Enamelled motor wires at 460 V must be kept off the bare steel of the slot they lie in, at up to 120 °C. The slot is 100 mm long with a round bottom of 5 mm radius, centred 60 mm from the motor's axis; its sides close in by 7.5 degrees each to a width of 6.9 mm at 48 mm from the axis, where a 2.6 mm mouth lets the wires in. A separate wedge of 0.3 mm polyester film, drawn in with the wires, closes the mouth: it is a channel 4 mm high that covers the backs of the tooth tips, and its legs lap inside those of the liner. There are 24 slots in a motor and everything in them is varnished afterwards, so 72,000 are needed a year.

Every tenth of a millimetre here is taken from the copper, so I want a thin, tough sheet. Polyester film of 0.3 mm insulates well at this voltage and stands 120 °C. It is die cut as a plain rectangle and bent into a U that lies against the slot's bottom and sides.

The mouth side stays open so that the wires can be drawn in. The liner leaves the backs of the tooth tips bare, about 2.2 mm on each side of the mouth, so the motor must never be wound without the wedge that covers them. The legs stop 0.2 mm short of the tooth tips, so they do not buckle against them.

At each end the film stands 3 mm out of the core, 106 mm in all. The wires bend over there, and the overhang keeps them off the sharp edge of the last sheet. Varnish fixes the liner, so it needs no folds or tabs.

The part in FreeCAD (millimetres):

```python
"""Slot liner."""

import math

import FreeCAD as App
import Part
from FreeCAD import Vector

CORE_L = 100
SLOTS = 24
SLOT_R = 5
SLOT_AT = 60
SLOT_SIDE = 11.5
LINER_T = 0.3
LINER_LEG = 11.3
LINER_OUT = 3


def polar(r, angle):
    return r * math.cos(math.radians(angle)), r * math.sin(math.radians(angle))


def stator_slot(inset, side=SLOT_SIDE):
    """A round-bottomed slot between parallel teeth, on the +x side."""
    half, r = 180 / SLOTS, SLOT_R - inset
    (bx, by), (dx, dy) = polar(r, 90 + half), polar(side, 180 + half)
    low, high = Vector(SLOT_AT + bx, -by, 0), Vector(SLOT_AT + bx, by, 0)
    arc = Part.Arc(low, Vector(SLOT_AT + r, 0, 0), high).toShape()
    sides = Part.makePolygon([
        high,
        Vector(SLOT_AT + bx + dx, by + dy, 0),
        Vector(SLOT_AT + bx + dx, -by - dy, 0),
        low,
    ])
    return Part.Face(Part.Wire([arc] + sides.Edges))


length = Vector(0, 0, CORE_L + 2 * LINER_OUT)
outer = stator_slot(0, LINER_LEG).extrude(length)
inner = stator_slot(LINER_T, SLOT_SIDE + 1).extrude(length)
liner = outer.cut(inner).translated(Vector(0, 0, -LINER_OUT))

result = liner
Part.show(result)
```
